Below a hand-wound slide hangs a pair of glue valves that can lean outward by 0 to 25°, and this part links the two. Its datum is the pivot, where an M5 screw clamps the valves' holder against the front face. The slide's block is centred 58 mm above, with four M3 threads in an 11 mm square; a 3 mm screw stands out of the block 12 mm to one side of the centre line, and its 8 mm head sits 7 mm off the block. The holder has an arc slot in its back, 25 mm above the pivot, 4.2 wide and 4.5 deep, for a 4 mm pin that ends the lean. The valves' axes lie 18 mm in front of the part, and a fault pushes up there with 525 N, up to 46 mm to one side. One machine has a left and a right one: 120 a year.

Left and right differ only in which way the valves lean, so I drill two pin holes, 12.5° either side of the centre line, and press the pin into the outer one. One part then serves both sides.

It is a 6 mm strip milled from 7075-T6 flat bar, 20 wide and 80 long, with a round lower end about the pivot. The 20 mm width passes the slide's projecting screw with 0.5 mm to spare, and the screw's head, which overlaps the strip's edge by 2 mm, clears the front by 1 mm. Four countersunk M3 holes keep the front flat, and the pivot is tapped M5 through the full thickness.

The pin holes leave a section 12 mm wide: 12 x 6² / 6 = 72 mm³. The lower two screw holes, with their countersinks, leave less, 63 mm³, and are the weakest place. The fault bends it with 525 x 21 = 11 N m, or 175 MPa. At full lean, 525 x 46 = 24 N m sideways on 253 mm³ adds 95 MPa, and the push itself 525 / 74 = 7 MPa. The sum, 277 MPa, reaches the typical yield of 6061-T6, about 276, and passes the 240 that such bar is guaranteed to have, so a strip of it could stay bent after the fault. I therefore chose 7075-T6, which yields at over 450 MPa, 1.6 times the sum. It is the dearer bar, but a strip weighs only 25 g.

CAD program (FreeCAD, mm):

```python
"""Hanger. The tilt pivot is the origin."""

import math

import FreeCAD as App
import Part
from FreeCAD import Vector

BOTH = (-1, 1)
CLEARANCE = {3: 3.4, 4: 4.5, 5: 5.5, 6: 6.6, 8: 9}
SUNK_HEAD = 2.24  # ISO 10642, in diameters
DOWEL_GRIP = 0.02
NUT_HOLES = [(i * 5.5, j * 5.5) for i in BOTH for j in BOTH]
HANGER_W, HANGER_T, HANGER_DROP, HANGER_HEAD = 20, 6, 58, 12  # of 7075-T6; 6061-T6 could stay bent after a fault
TILT_MOST = 25
TILT_PIN_D = 4
TILT_PIN_R = 25


def hole(d, depth, x=0, y=0):
    return Part.makeCylinder(d / 2, depth, Vector(x, y, -depth))


def bore(d, depth, lead, x, y):
    """A hole with a chamfered mouth."""
    mouth = Part.makeCone(d / 2, d / 2 + lead, lead, Vector(x, y, -lead))
    return hole(d, depth, x, y).fuse(mouth)


def countersunk(d, depth, x, y):
    return bore(CLEARANCE[d], depth, (SUNK_HEAD * d - CLEARANCE[d]) / 2, x, y)


r = HANGER_W / 2
top = HANGER_DROP + HANGER_HEAD
left, right = Vector(-r, 0, 0), Vector(r, 0, 0)
top_right, top_left = Vector(r, top, 0), Vector(-r, top, 0)
outline = Part.Wire([
    Part.Arc(left, Vector(0, -r, 0), right).toShape(),
    Part.LineSegment(right, top_right).toShape(),
    Part.LineSegment(top_right, top_left).toShape(),
    Part.LineSegment(top_left, left).toShape(),
])
hanger = Part.Face(outline).extrude(Vector(0, 0, -HANGER_T))
hanger = hanger.cut(hole(5, HANGER_T))
for angle in (90 - TILT_MOST / 2, 90 + TILT_MOST / 2):  # the stop pin takes the outer one
    a = math.radians(angle)
    x, y = TILT_PIN_R * math.cos(a), TILT_PIN_R * math.sin(a)
    hanger = hanger.cut(bore(TILT_PIN_D - DOWEL_GRIP, HANGER_T, 0.3, x, y))
for x, y in NUT_HOLES:
    hanger = hanger.cut(countersunk(3, HANGER_T, x, HANGER_DROP + y))

result = hanger
Part.show(result)
```
